Each of the twelve slots in a servo motor's stator needs insulation between its steel and the coils, for a 460 V winding tested at 2 kV and running up to 140 °C; that makes 60,000 a year. From the motor's axis, along the slot's centre line, the slot opens at radius 13 with a mouth 2 mm wide, widens behind the tooth tips, whose backs lie 14 mm out along the teeth, follows the flanks of these 3.4 mm wide teeth at ±15° and ends 22.3 mm out along them. The core is 64.4 mm long with a 3 mm slotted plastic plate on each end, a 1.2 mm winding needle must pass the mouth, a 0.5 mm wedge later closes it from inside, and the rotor turns at radius 12.5.

Film is the thinnest way to insulate a slot, and every tenth saved goes to copper. PPSU at 0.2 mm stands about 15 kV/mm × 0.2 mm = 3 kV, above the 2 kV test, and softens only near 220 °C. Its ageing at 140 °C is to be tested.

The blank is cut on a steel-rule die and folded hot over a form, because PPSU springs back from a cold fold. That is slow handwork at this number, and the part's main cost.

The liner does not stop behind the tooth tips. It wraps round them and out into the mouth, to 13.3 mm from the axis, so the wire meets film at the tips' inner corners and bare steel only on the last 0.3 mm toward the bore. This leaves 1.6 mm for the 1.2 mm needle and stays 0.8 mm off the rotor. Its lips give the wedge something to bear on. At 70.4 mm long it runs through both end plates, 3 mm past the steel at each end.

The part in OpenSCAD (millimetres):

```openscad
// Slot liner. Folded film. It lines the slot, wraps both tooth tips out into the mouth, and runs on through both insulator plates.

$fn = 96;

TEETH = 12;
SHEETS = 184;
SHEET_T = 0.35;
STACK_L = SHEETS * SHEET_T;
HALF_PITCH = 180 / TEETH;
STATOR_BORE = 26;
TOOTH_W = 3.4;
TIP_U = 14;
YOKE_U = 22.3;
SLOT_MOUTH = 2;
SLOT_R = 0.4;
TIP_R = 0.3;
PLATE_T = 3;
LINER_T = 0.2;
LINER_FROM = 13.3;
LINER_L = STACK_L + 2 * PLATE_T;

// A point beside a tooth, seen from the slot's centre line.
function beside_tooth(u, v) = [
    u * cos(HALF_PITCH) + v * sin(HALF_PITCH),
    v * cos(HALF_PITCH) - u * sin(HALF_PITCH)
];

function both_sides(half, apex) = concat(
    half,
    [apex],
    [for (i = [len(half) - 1 : -1 : 0]) [half[i][0], -half[i][1]]]
);

// One slot about +X, from start in its mouth.
module slot(start = STATOR_BORE / 2 - 1) {
    mouth = SLOT_MOUTH / 2;
    flank = TOOTH_W / 2;
    half = [
        [start, -mouth],
        [(TIP_U - mouth * sin(HALF_PITCH)) / cos(HALF_PITCH), -mouth],
        beside_tooth(TIP_U, flank),
        beside_tooth(YOKE_U, flank)
    ];

    // Round the slot's own corners, then the tooth tips.
    offset(r = -TIP_R) offset(delta = TIP_R)
        offset(r = SLOT_R) offset(delta = -SLOT_R)
            polygon(both_sides(half, [YOKE_U / cos(HALF_PITCH), 0]));
}

linear_extrude(LINER_L)
    difference() {
        slot();
        offset(delta = -LINER_T) slot();
        // The film's two ends, open to the mouth.
        translate([0, -SLOT_MOUTH]) square([LINER_FROM, 2 * SLOT_MOUTH]);
    }
```
